Design the hollow shaft that takes torque from a spur gear to a reducer in a robot's forearm drive. It turns at up to 1,250 rpm and carries 16 N·m at peak, in grease. We build 200 a year.

Distances run from the bearing end. A 50 × 72 × 12 mm ball bearing fills 0 to 12 mm. The gear, bore 55 mm, lies from 21 to 59 mm. The reducer's input hub, also bore 55 mm, begins at 253 mm and offers 22 mm of length. Gear and hub both have keyways for 6 × 6 mm keys, and neither may work loose when the drive reverses. The gear goes on from the bearing end.

A fixed tube of 41.9 mm runs through the middle with cables in it, and must never be touched. The grease pipe round the shaft has a 74 mm bore.

Torque is small for this diameter, about 1 MPa of shear in the wall, so the bores, shoulders and keyways set the shape.

The bore is 44 mm, 1 mm clear of the fixed tube all round. Both 55 mm seats are ground 0.03 mm oversize, so gear and hub are pressed on as well as keyed and do not rock when the drive reverses. Between them the shaft grows to 58 mm. That makes a shoulder for the gear at 59 mm and one for the hub at 253 mm, and leaves 8 mm to the pipe. The bearing seat steps down to 50 mm, so the gear passes over it.

The keyways are 3.5 mm deep and 16 mm long, which leaves only 2 mm of wall beneath them. The shaft is turned from 42CrMo4, its keyways are milled, and the seats are ground.

The model, in FreeCAD:

```python
"""J4 drive tube."""

import FreeCAD as App
import Part
from FreeCAD import Vector

X = Vector(1, 0, 0)
Z = Vector(0, 0, 1)

KEYS = {16: (5, 5, 3), 19: (6, 6, 3.5), 22: (6, 6, 3.5), 35: (10, 8, 5), 45: (4, 4, 2.5), 55: (6, 6, 3.5)}
TIGHT = 0.012  # k5 under a ball bearing's inner ring; its outer ring slides in H7
DRIVE_D = 55
DRIVE_SEAT, DRIVE_KEYS = DRIVE_D + 0.03, (47, 264)
DRIVE_TUBE = [(44, 0, 0.5), (50 + TIGHT, 0, 0.8), (50 + TIGHT, 12), (DRIVE_SEAT, 12, 0.5), (DRIVE_SEAT, 59), (58, 59), (58, 253), (DRIVE_SEAT, 253), (DRIVE_SEAT, 275, 0.8), (44, 275, 0.5)]
KEY_LENGTH = 16


def chamfered(outline):
    """A turned outline as points in the XZ plane, its chamfers cut."""
    points = [Vector(p[0] / 2, 0, p[1]) for p in outline]
    out = []
    for k, (p, given) in enumerate(zip(points, outline)):
        beside = (points[k - 1], points[(k + 1) % len(points)])
        out += [p + (q - p).normalize() * given[2] for q in beside] if len(given) > 2 else [p]
    return out


def turn(outline):
    """Revolves a turned outline about the z axis."""
    points = chamfered(outline)
    section = Part.Face(Part.makePolygon(points + points[:1]))
    return section.revolve(Vector(0, 0, 0), Z, 360)


def key(shaft, middle, length):
    """A DIN 6885 A key on the +x side of a shaft along z."""
    width, height, sunk = KEYS[shaft]
    x, r = shaft / 2 - sunk, width / 2
    low, high = middle - length / 2, middle + length / 2
    a, b = Vector(x, r, low + r), Vector(x, r, high - r)
    c, d = Vector(x, -r, high - r), Vector(x, -r, low + r)
    edges = [
        Part.LineSegment(a, b).toShape(),
        Part.Arc(b, Vector(x, 0, high), c).toShape(),
        Part.LineSegment(c, d).toShape(),
        Part.Arc(d, Vector(x, 0, low), a).toShape(),
    ]
    return Part.Face(Part.Wire(edges)).extrude(X * height)


tube = turn(DRIVE_TUBE)
for middle in DRIVE_KEYS:
    tube = tube.cut(key(DRIVE_D, middle, KEY_LENGTH))

result = tube
Part.show(result)
```
